We need a lid for the light channel in each guard ring of a toy quadcopter: 800,000 a year. It hides an LED strip from above, keeps it down and must stay on in a 1.2 m fall, which jerks it at about 300 g. It goes on by hand, without tools.

Heights are from the floor, angles about the ring's axis. The channel is open on top at z 33.5, from radius 38.3 to 41.2, and 0.1 narrower each side at its floor, z 25.8. Five ribs at 60, 120, 180, 240 and 300° offer rests at z 32.9, out to radius 39.9. At 30, 90, 150, 210, 270 and 330° the inner wall has pockets 3.6 wide, in to radius 37.8, with ceilings at z 27.2. They are open below, through the channel's floor, out to radius 39.9. The strip stands at radius 40.2 to 41.05, its top at z 31.8. Its leads fill the channel's inner half from 8 to 25°. Rooms are at 0 to 40 °C.

Six pockets and no tools mean a snap fit, and PP bends well enough for short legs. The cap is a moulded band 2.6 wide and 1.2 thick that rests on the ribs, with 0.15 of play to each channel wall.

Each leg is 0.8 thick, 0.85 at its root, and 5.0 long to its barb. The barb stands out 0.45 and has to give way by some 0.43, so the strain is 1.5 x 0.85 x 0.43 / 5.0², about 2.2 %. The catch faces lie at z 27.0, 0.2 under the pockets' ceilings. At 300 g a cap of under 1 g pulls with less than 3 N, shared by six barbs.

The barbs point inward, past the band's inner edge. The mould can therefore reach each catch face straight from above, and needs no slides. The legs taper from 3.6 to 3 wide so that the mould shuts cleanly beside them. Their thick roots end at z 32.0, just over the strip, and hold it down. At 0° the band has a flat that leaves 0.5 for the gate's mark.

The part in build123d (millimetres):

```python
"""Ring cap."""

import math
from build123d import *

WALL = 0.9
FLOOR = 0.8
DRAFT = math.tan(math.radians(0.6))
SHUT_OFF = math.tan(math.radians(3))  # the lean of faces along which a mould's halves shut on each other
PLAY = 0.2  # between two mouldings
GATE_ROOM = 0.5  # for the vestige of a gate
DECK_Z = 25  # underside of rings, spokes and deck
DECK_TOP = DECK_Z + FLOOR
RING_OUT = 42.25
RING_IN = 37
CHANNEL_OUT = 41.2
CATCH_Z = 27.2
HOOK_Z = CATCH_Z - PLAY
CAP_IN = 38.45
CAP_OUT = 41.05
CAP_FLAT = CHANNEL_OUT - GATE_ROOM  # a flat for the gate, on the side toward the body
CAP_Z = 32.9
CAP_TOP = 34.1
LEG_ANGLES = (30, 90, 150, 210, 270, 330)  # snap legs
LEG_W = 3  # at the barb
LEG_ROOT_W = LEG_W + 2 * SHUT_OFF * (CAP_Z - HOOK_Z)
LEG_T = 0.8
BARB = 0.45
BARB_H = 1.5
STRIP_W = 6


def spun(*profile):
    """A body of revolution about z from (radius, height) corners."""
    with BuildPart() as body:
        with BuildSketch(Plane.XZ):
            Polygon(*profile, align=None)
        revolve(axis=Axis.Z)
    return body.part


def block(x0, x1, y0, y1, z0, z1, corner=0, lean=DRAFT):
    """A drafted block, of this outline at z0 and narrower at z1."""
    with BuildPart() as body:
        with BuildSketch(Plane.XY.offset(z0)) as outline:
            with Locations(((x0 + x1) / 2, (y0 + y1) / 2)):
                Rectangle(x1 - x0, y1 - y0)
            if corner:
                fillet(outline.vertices(), corner)
        extrude(amount=z1 - z0, taper=math.degrees(math.atan(lean)))
    return body.part


def turned(angles):
    return Locations(*[Location((0, 0, 0), angle) for angle in angles])


def cap_leg():
    """A snap leg, whose root keeps the LED strip down. Its barb stands in from the cap's edge, so that the mould needs no slide."""
    hook, over_strip = HOOK_Z, DECK_TOP + STRIP_W + PLAY
    root = CAP_IN - DRAFT * (CAP_Z - hook)
    ring = spun((CAP_IN, CAP_Z), (root, hook), (root - BARB, hook), (root - BARB, hook - 0.4), (root + 0.1, hook - BARB_H),
                (root + LEG_T, hook - BARB_H), (CAP_IN + LEG_T + 0.05, over_strip), (CAP_OUT - 0.3, over_strip), (CAP_OUT - 0.25, CAP_Z))
    with BuildPart() as leg:
        add(ring.rotate(Axis.Z, 180))
        add(block(RING_IN - 1, RING_OUT, -LEG_ROOT_W / 2, LEG_ROOT_W / 2, CAP_Z, DECK_Z, lean=SHUT_OFF), mode=Mode.INTERSECT)
    return leg.part


leg = cap_leg()
with BuildPart() as cap:
    with BuildSketch(Plane.XY.offset(CAP_Z)):
        Circle(CAP_OUT)
        Circle(CAP_IN, mode=Mode.SUBTRACT)
        with Locations((CAP_FLAT, 0)):
            Rectangle(WALL, RING_OUT, align=(Align.MIN, Align.CENTER), mode=Mode.SUBTRACT)
    extrude(amount=CAP_TOP - CAP_Z)
    fillet(cap.edges().group_by(Axis.Z)[-1], 0.4)
    with turned(LEG_ANGLES):
        add(leg)

result = cap.part
```
